Three optical sensors on a fixed upright tell a lift where its carriage is, and they need something to see. It hangs from an M3 thread in the carriage's underside. From that thread, the sensors' faces are 23.5 mm away horizontally, and their eyes lie 3 mm to one side of the line through it.

The lowest sensor must switch when its eye is 15 mm below the carriage's underside, the highest when its eye is 2 mm below. The sensors see a flat face up to 6 mm away and must never be touched. The carriage moves at 100 mm/s in a clean, dry body. We need 60 a year.

Only its own weight acts on this piece, so thin sheet is enough: 1 mm stainless 304, laser-cut and bent once. It needs no coating that could flake.

One leg lies under the carriage and the other hangs down 15 mm, so its lower edge trips the lowest sensor. The bend has an outer radius of 2 mm, so the flat face starts 2 mm below the carriage, where the highest sensor must switch. The face stands 20 mm from the screw. That leaves 3.5 mm to the sensors, inside their range and clear of contact.

At 12 mm wide, the face reaches 3 mm past the eyes' line. One screw through a 3.4 mm hole holds it. If the flag is fitted slightly turned, the heights at which it switches don't change, so it needs no pin.

The part in build123d (millimetres):

```python
"""Flag. The vane that the three lift sensors see. Its origin is its screw's hole, on the face that bears on the carriage."""

from build123d import *

CLEARANCE = {3: 3.4, 4: 4.5, 5: 5.5, 6: 6.6, 8: 9}
FLAG_AT, FLAG_T, FLAG_W, FLAG_H, FLAG_OUT = (68, 11), 1, 12, 15, 88


def near(sketch, *points):
    """The sketch's corners nearest to the points."""
    return [sketch.vertices().sort_by_distance((x, y, 0))[0] for x, y in points]


FLAG_BACK = 5

out = FLAG_OUT - FLAG_AT[0]
with BuildPart() as flag:
    with BuildSketch(Plane.XZ) as side:
        Polygon((-FLAG_BACK, 0), (-FLAG_BACK, -FLAG_T), (out - FLAG_T, -FLAG_T), (out - FLAG_T, -FLAG_H), (out, -FLAG_H), (out, 0), align=None)
        fillet(near(side, (out, 0)), 2 * FLAG_T)
        fillet(near(side, (out - FLAG_T, -FLAG_T)), FLAG_T)
    extrude(amount=FLAG_W / 2, both=True)
    Hole(CLEARANCE[3] / 2)

result = flag.part
```
